On a robot's forearm joint, a rotary seal must be held concentric with the turning hub. Datum: the front face of the fixed nose, 172 mm in diameter, with z forward.

Through the nose comes a reducer. Its 147 mm flange stands 2 mm proud, with screw heads up to z 7. Its 115 mm body, true to the output, ends at z 12.5. The hub has a 110 mm sealing land from z 18 to 45, where a rotating flange of 157 mm begins.

The seal is 110 × 130 × 12 mm. Sixteen M6 cap screws on a 157 mm circle, the first at 11.25°, pass through your part. Twelve reach the elbow behind the nose, and four end in the nose. Their heads are 6 mm high. The joint sees 580 N m of tilting, or under 2 kN per screw. Powder and spray outside, grease inside; flange sealant closes the joint between your part and the nose. 300 a year.

Everything here is concentric, so the ring is turned from 6061-T6 tube and its sixteen 6.6 mm holes are drilled afterwards.

The bore is 115 mm. It slips over the last 4 mm of the reducer's body, which centres the seal on the axis the hub turns about. Behind it, a recess of 148 mm, 8.5 mm deep, clears the flange and passes its screw heads by 1.5 mm.

The seal sits in a 130 mm seat, 12 mm deep, at the front. A total thickness of 35 mm puts the lip on the hub's land and leaves 10 mm to the rotating flange. With the M6 heads in place, 4 mm remain.

The outside is 168 mm, which leaves 2.2 mm of metal outside each hole. Between hole and recess there is only 1.2 mm, over the depth of the recess. The screws press on the ring and don't pull on that wall.

The part in build123d (millimetres):

```python
"""Seal ring."""

import math
from collections import namedtuple
from build123d import *

LEAD_IN = 0.8
CLEAR = {3: 3.4, 4: 4.5, 5: 5.5, 6: 6.6, 8: 9, 10: 11, 12: 13.5, 16: 18}
DRILL_POINT, REAM_SPARE = 140, 0.5
Wave = namedtuple("Wave", "od flange pcd n screw body depth out_z in_z bore shaft out_d out_pcd out_n out_screw in_d in_pcd in_screw")
WAVE_32 = Wave(147, 11, 132, 12, 5, 115, 32.5, 25, 39.5, 36, 44, 97, 72, 12, 5, 54, 45, 4)
NOSE_Z = (165, 203)
J4_SEAT = 194
RING_D, RING_FRONT, RING_PCD, RING_N, J4_SEAL = 168, 238, 157, 16, (110, 130, 12)


def top(z, x=0, y=0):
    return Plane((x, y, z), (1, 0, 0), (0, 0, 1))


def polar(r, angle):
    return r * math.cos(math.radians(angle)), r * math.sin(math.radians(angle))


def ring(pcd, count, start=0):
    return [polar(pcd / 2, start + 360 * k / count) for k in range(count)]


def corners(points):
    """Start, middle and end of each corner (u, v, r) of an outline: r rounds it, -r chamfers it."""
    out = []
    for before, point, after in zip(points[-1:] + points[:-1], points, points[1:] + points[:1]):
        p, r = Vector(point[:2]), point[2] if len(point) > 2 else 0
        u, v = (Vector(before[:2]) - p).normalized(), (Vector(after[:2]) - p).normalized()
        half = math.radians(u.get_angle(v)) / 2
        back = r / math.tan(half) if r > 0 else -r
        out.append((p + u * back, p + (u + v).normalized() * (r / math.sin(half) - r) if r > 0 else None, p + v * back))
    return out


def outline(points, plane=Plane.XY):
    """A sketch on the plane through these corners."""
    bends = corners(points)
    with BuildSketch(plane) as sketch:
        with BuildLine():
            for (start, middle, end), following in zip(bends, bends[1:] + bends[:1]):
                if middle:
                    ThreePointArc(start, middle, end)
                elif (end - start).length > 1e-6:
                    Line(start, end)
                if (following[0] - end).length > 1e-6:
                    Line(end, following[0])
        make_face()
    return sketch.sketch


def turned(profile, plane=Plane.XY):
    """Revolves the half section (r, z) about the plane's normal."""
    with BuildPart() as solid:
        revolve(outline(profile, Plane(plane.origin, plane.x_dir, -plane.y_dir)), Axis(plane.origin, plane.z_dir))
    return solid.part


Holes = namedtuple("Holes", "kind plane spots d depth pitch cored", defaults=(0, 0))


def cleared(plane, spots, screw, wall):
    return Holes("drill", plane, spots, CLEAR[screw], wall + 1)


def hole_tools(*patterns):
    """The metal that these hole patterns take out."""
    tools = []
    for h in patterns:
        r, core = h.d / 2, (h.d - h.pitch) / 2
        point = core / math.tan(math.radians(DRILL_POINT / 2))
        pilot = h.depth + 3 * h.pitch
        side = {
            "drill": [(0, 0), (r, 0), (r, -h.depth), (0, -h.depth - point)],
            "ream": [(0, 2), (r, 2), (r, -h.depth), (r - 0.1, -h.depth), (r - 0.1, -h.depth - REAM_SPARE), (0, -h.depth - REAM_SPARE - point)],
            "tap": [(0, 2), (r, 2), (r, -h.depth), (core, -h.depth), (core, -pilot), (0, -pilot - point)],
            "bore": [(0, 0), (r + LEAD_IN, 0), (r, -LEAD_IN), (r, -h.depth), (0, -h.depth)],
            "recess": [(0, 0), (r, 0), (r, -h.depth), (0, -h.depth)],
            "sink": [(0, h.depth), (r, h.depth), (r, 0), (0, 0)],
        }[h.kind]
        tool = turned(side)
        tools += [h.plane.location * Pos(u, v) * tool for u, v in h.spots]
    return tools


RING_SPOTS = ring(RING_PCD, RING_N, 180 / RING_N)
RING_T = RING_FRONT - NOSE_Z[1]
RING_RELIEF = J4_SEAT + WAVE_32.flange + 6.5 - NOSE_Z[1]
SEAL_RING = [(WAVE_32.body / 2, RING_RELIEF, -0.8), (WAVE_32.od / 2 + 0.5, RING_RELIEF), (WAVE_32.od / 2 + 0.5, 0, -0.3), (RING_D / 2, 0, -0.8), (RING_D / 2, RING_T, -0.8),
             (J4_SEAL[1] / 2, RING_T, -1), (J4_SEAL[1] / 2, RING_T - J4_SEAL[2]), (WAVE_32.body / 2, RING_T - J4_SEAL[2])]
SEAL_RING_HOLES = cleared(top(RING_T), RING_SPOTS, 6, RING_T)

with BuildPart() as collar:
    add(turned(SEAL_RING))
    add(hole_tools(SEAL_RING_HOLES), mode=Mode.SUBTRACT)

result = collar.part
```
